A welding robot carries its wire spool in the open, where dust on the wire would clog the torch. Two covers enclose the spool; this is the one on the robot's side. Positions are from the spool's centre and middle plane. Forward is the way that the wire leaves: on the robot it points to the rear and 42° up, and down is square to it.

- Spools are up to 305 mm across and 103 mm wide, and turn freely.
- A fixed hub flange, 76 mm across, faces the spool 62 mm from the middle plane. It has four M5 threads on a 58 mm circle, and a 35 mm spindle passes through its centre.
- A carrier plate lies 12 mm behind the flange's face. Four M8 screw heads stand 8 mm high on it, two of them 123 and 126 mm from the centre, the others at 96 and 148 mm.
- A motor's flat side stands 161 mm from the centre, on the side away from the fitting, and reaches to 28 mm from the middle plane.
- The other cover meets this one at the middle plane.
- Wire leaves the underside, from 140 mm radius when full to 100 mm when empty, toward a fitting 252 mm forward, 94 mm down and 12 mm toward the robot.
- It must be light, and not rattle or conduct.

400 a year.

A wide, shallow, insulating shell of which 400 a year are needed suits vacuum forming: one simple mould, and 2 mm ABS sheet. The draw stretches some 860 cm² of sheet to 1,430 cm², so the wall will average 1.2 mm, not the even 2 mm drawn. If the first covers prove too soft, 3 mm sheet gives 1.8 mm. The process wants slopes and soft corners, so the wall leans 3° and the edge is rounded to 13 mm.

The drum is 320 mm across at its open side and 62 mm deep. Beside the largest spool it still leaves 2 mm. Outside, it passes the motor at 2.5 mm, so it can't grow. A 5 mm lip stiffens the rim where the covers meet. The flat floor would drum, so a raised ring, 3 mm high at 110 mm radius, stiffens it and stays 9 mm clear of the carrier plate. It runs between the plate's screw heads and clears them by 2 mm. At 122 mm radius it would pass two of them at 1 mm, and a shaking floor could knock on them.

The floor lies on the hub flange, with four 5.5 mm holes and a 36 mm hole for the spindle.

A spout 70 mm high leads the wire out along the lower side and is trimmed 168 mm forward. A full spool's wire runs clear through it, and wire from the last layers clears the upper edge by more than 2 mm. With a spout 64 mm high, that wire would run 2 to 4 mm above the edge, rub there and carry the shaved plastic into the torch. The wire runs through both covers, so the other cover's designer is asked for the same spout, 70 mm high with its upper edge 90 mm below the centre.

CAD program (build123d, mm):

```python
"""Inner spool cover."""

import math
from typing import NamedTuple
from build123d import *

DRAFT = 1.5
PITCH = {3: 0.5, 4: 0.7, 5: 0.8, 6: 1, 8: 1.25, 10: 1.5, 12: 1.75, 16: 2}
TAP_DRILL = {3: 2.5, 4: 3.3, 5: 4.2, 6: 5, 8: 6.8, 10: 8.5, 12: 10.2, 16: 14}
CLEAR = {3: 3.4, 4: 4.5, 5: 5.5, 6: 6.6, 8: 9, 10: 11, 12: 13.5, 16: 18}
ACROSS = {"X": Plane.YZ, "Y": Plane.XZ, "Z": Plane.XY}


class Round(NamedTuple):
    u: float
    v: float
    d: float


class Holes(NamedTuple):
    """Holes whose mouths lie at the points and look toward way; d is the thread's size in a tapped hole."""
    name: str
    way: str
    at: list
    d: float
    depth: float
    kind: str = "through"  # through, tapped, tapped through, reamed or spot
    seat: tuple = None  # counterbore: diameter, depth


def point(axis, u, v, s):
    return {"X": (s, u, v), "Y": (u, s, v), "Z": (u, v, s)}[axis[-1]]


def toward(way):
    return Vector(point(way, 0, 0, -1 if way[0] == "-" else 1))


def polar(r, angle, centre=(0, 0)):
    return centre[0] + r * math.cos(math.radians(angle)), centre[1] + r * math.sin(math.radians(angle))


def spaced(count, start=0):
    return [start + 360 * k / count for k in range(count)]


def circle_of(axis, s, pcd, angles, centre=(0, 0)):
    return [point(axis, *polar(pcd / 2, a, centre), s) for a in angles]


def around(*circles):
    """The outline that runs anticlockwise round circles (u, v, radius); a negative radius makes a hollow."""
    normals = [math.degrees(math.atan2(b[1] - a[1], b[0] - a[0]) - math.acos((a[2] - b[2]) / math.dist(a[:2], b[:2]))) for a, b in zip(circles, [*circles[1:], circles[0]])]
    corners = []
    for (u, v, r), start, end in zip(circles, [normals[-1], *normals], normals):
        sweep = (end - start) % 360 - 360 * (r < 0)
        step = sweep / math.ceil(abs(sweep) / 120)
        corners += [(*polar(r / math.cos(math.radians(step / 2)), start + step * (k + 0.5), (u, v)), abs(r)) for k in range(round(sweep / step))]
    return corners


def sketch(shape, plane=Plane.XY):
    with BuildSketch() as drawn:
        if isinstance(shape, Round):
            with Locations((shape.u, shape.v)):
                Circle(shape.d / 2)
        else:
            with BuildLine():
                ends = []
                for before, corner, after in zip([shape[-1], *shape], shape, [*shape[1:], shape[0]]):
                    at, r = Vector(corner[:2]), corner[2] if len(corner) > 2 else 0
                    back, on = (Vector(before[:2]) - at).normalized(), (Vector(after[:2]) - at).normalized()
                    half = math.radians(back.get_angle(on)) / 2
                    ends.append((at + back * (r / math.tan(half)), at + on * (r / math.tan(half))))
                    if r:
                        ThreePointArc(ends[-1][0], at + (back + on).normalized() * (r / math.sin(half) - r), ends[-1][1])
                for (_, start), (end, _) in zip(ends, [*ends[1:], ends[0]]):
                    if (end - start).length > 1e-6:
                        Line(start, end)
            make_face()
    face = drawn.face()
    return plane * (face if face.normal_at().Z > 0 else -face)


def prism(axis, shape, s0, s1, mode=Mode.ADD):
    plane = ACROSS[axis[-1]]
    return extrude(sketch(shape, plane).moved(Location(point(axis, 0, 0, s0))), abs(s1 - s0), dir=point(axis, 0, 0, math.copysign(1, s1 - s0)), mode=mode)


def turned(axis, profile, centre=(0, 0), mode=Mode.ADD):
    """Revolves corners (radius, place on the axis) about the axis through centre."""
    along, out = Vector(point(axis, 0, 0, 1)), Vector(point(axis, 1, 0, 0))
    plane = Plane(point(axis, *centre, 0), x_dir=out, z_dir=out.cross(along))
    return revolve(sketch(profile, plane), Axis(plane.origin, along), mode=mode)


def drafted(axis, shape, s0, s1, edge=0, angle=DRAFT, mode=Mode.ADD):
    """A boss that narrows from s0 to s1, with its far edge rounded."""
    with BuildPart(mode=Mode.PRIVATE) as boss:
        extrude(sketch(shape), abs(s1 - s0))
        draft([face for face in boss.faces() if abs(face.normal_at().Z) < 0.1], Plane.XY, angle)
        if edge:
            fillet(boss.faces().sort_by(Axis.Z)[-1].edges(), edge)
    plane, solid = ACROSS[axis], boss.solid()
    if plane.z_dir.dot(Vector(point(axis, 0, 0, s1 - s0))) < 0:
        solid = solid.mirror(Plane.XY)
    return add((plane * solid).moved(Location(point(axis, 0, 0, s0))), mode=mode)


def drilled_depth(holes):
    """To the end of the drill's full diameter."""
    return holes.depth + {"tapped": 2 * PITCH.get(holes.d, 0), "reamed": 1}.get(holes.kind, 0)


def drill(*groups, over=0):
    for holes in groups:
        r, deep = holes.d / 2, drilled_depth(holes)
        mouth = [(holes.seat[0] / 2, over), (holes.seat[0] / 2, -holes.seat[1]), (r, -holes.seat[1])] if holes.seat else [(r, over)]
        core = TAP_DRILL[holes.d] / 2 if holes.kind == "tapped" else r - 0.1
        tip = [(core, -holes.depth), (core, -deep), (0, -deep - 0.6 * core)] if deep > holes.depth else [(0, -deep)]
        cutter = turned("Z", [(0, over), *mouth, (r, -holes.depth), *tip], mode=Mode.PRIVATE)
        add([Plane(at, z_dir=toward(holes.way)) * cutter.solid() for at in holes.at], mode=Mode.SUBTRACT)


def moved(holes, way, s, d, depth, kind="through", seat=None, name=None):
    """The same pattern in the mating piece, with its mouths at s."""
    k = "XYZ".index(way[-1])
    return Holes(name or holes.name, way, [(*at[:k], s, *at[k + 1:]) for at in holes.at], d, depth, kind, seat)


SPINDLE_FLANGE = 12
SHELL_DEPTH = 62
SHELL_T = 2
SHELL_R, SHELL_LIP, SPOUT_W, SPOUT_END = 160, 5, 70, 168  # the last layers' wire clears the spout's upper edge
BEAD_R, BEAD_W, BEAD_H = 110, 10, 3  # the ring that stiffens each shell, between the carrier plate's screw heads
SHELL_HOLES = Holes("shell screws", "+Z", circle_of("Z", -SHELL_DEPTH, 58, spaced(4)), 5, SPINDLE_FLANGE, "tapped through")
KNOB_HOLE = Holes("knob", "+Z", [(0, 0, SHELL_DEPTH - SHELL_T)], 8, 18, "tapped")


def shell_outline(grow):
    """The spool's drum and its spout, which runs on past its trimmed mouth."""
    r, far, small = SHELL_R + grow, SPOUT_END + 40, 20 + grow
    throat = SPOUT_W - SHELL_R + 26
    return around((0, 0, r), (far, 20 - SHELL_R, small), (far, SPOUT_W - SHELL_R - 20, small), (math.sqrt((SHELL_R + 26.1) ** 2 - throat ** 2), throat, grow - 26))


def shell_form(grow, mode=Mode.ADD):
    drafted("Z", shell_outline(grow), 0, SHELL_DEPTH + grow, edge=13 + grow, angle=3, mode=mode)
    top, half = SHELL_DEPTH + BEAD_H + grow, BEAD_W / 2 + grow * math.tan(math.radians(15))
    run = (BEAD_H + 1) / math.tan(math.radians(30))
    turned("Z", [(BEAD_R - half - run, top - BEAD_H - 1), (BEAD_R + half + run, top - BEAD_H - 1), (BEAD_R + half, top), (BEAD_R - half, top)], mode=mode)


def make_spool_shell(*holes):
    with BuildPart() as shell:
        shell_form(0)
        prism("Z", shell_outline(SHELL_LIP), 0, SHELL_T)
        fillet(shell.faces().filter_by(Axis.Z).group_by(Axis.Z)[1][0].inner_wires()[0].edges(), 1.5)  # the sheet's bend into the lip
        shell_form(-SHELL_T, Mode.SUBTRACT)
        split(bisect_by=Plane.YZ.offset(SPOUT_END), keep=Keep.BOTTOM)
        drill(*holes)
    return shell.part


INNER_SHELL_HOLES = [moved(SHELL_HOLES, "+Z", SHELL_DEPTH, CLEAR[5], SHELL_T), moved(KNOB_HOLE, "+Z", SHELL_DEPTH, 36, SHELL_T, name="spindle")]

with BuildPart() as shell:
    add(mirror(make_spool_shell(*INNER_SHELL_HOLES), Plane.XY, mode=Mode.PRIVATE))

result = shell.part
```
